- Protects the camera of an inspection rover and holds its window watertight against the front wall.
- Datum: the wall's outer face, on the lens axis.
- The lens is 14 mm across, passes through a 15.5 mm hole and ends 2.0 mm in front of the wall.
- Window: a clear disc, 23.5 mm across and 3 mm thick. Behind it, an O-ring of 16 mm bore and 3.5 mm cord seals against both disc and wall, and wants about 20% squeeze.
- Four M4 threads in the wall at (±19.5, ±9.5).
- The view must stay open to 45 degrees on every side, measured from the centre of the lens's front.
- Headlights, 11.5 mm across, stand at (±58, 8).
- It meets rubble, mud and splashes head on. 300 are made a year.

The O-ring sets the depth. Squeezed 20%, its 3.5 mm cord takes 2.8 mm; with the 3 mm window, the seat from the back is 5.8 mm deep. At 24.5 mm across, it lets the disc drop in freely. The window also stays 0.8 mm clear of the lens.

With 9.5 mm of thickness, 3.7 mm of metal remains in front of the window to take knocks. The opening is 15.5 mm, countersunk to 20.5 mm, which leaves 54 degrees of view on each side.

I mill it from 6061-T6 flat bar, the back first and then the face, and anodise it. A mould or die would not pay at 300 a year. The outline is 64 × 38 mm, with front edges chamfered 1.5 mm. Four countersunk holes sink the M4 heads, so nothing stands out to catch.

The part in build123d (millimetres):

```python
"""Bezel."""

from build123d import *

UP = (Align.CENTER, Align.CENTER, Align.MIN)
M4_HOLE = 4.5
BEZEL_W, BEZEL_H, BEZEL_T, BEZEL_EDGE = 64, 38, 9.5, 1.5
BEZEL_SCREWS = [(x, y) for x in (-19.5, 19.5) for y in (-9.5, 9.5)]
LENS_HOLE, LENS_CONE, SCREW_CONE = 15.5, 20.5, 9.1
WINDOW_SEAT_D = 24.5
WINDOW_SEAT = 5.8

with BuildPart() as bezel:
    Box(BEZEL_W, BEZEL_H, BEZEL_T, align=UP)
    chamfer(bezel.edges().group_by(Axis.Z)[-1], BEZEL_EDGE)
    with Locations((0, 0, BEZEL_T)):
        CounterSinkHole(LENS_HOLE / 2, LENS_CONE / 2, counter_sink_angle=90)
        with Locations(*BEZEL_SCREWS):
            CounterSinkHole(M4_HOLE / 2, SCREW_CONE / 2, counter_sink_angle=90)
    Cylinder(WINDOW_SEAT_D / 2, WINDOW_SEAT, align=UP, mode=Mode.SUBTRACT)

result = bezel.part
```
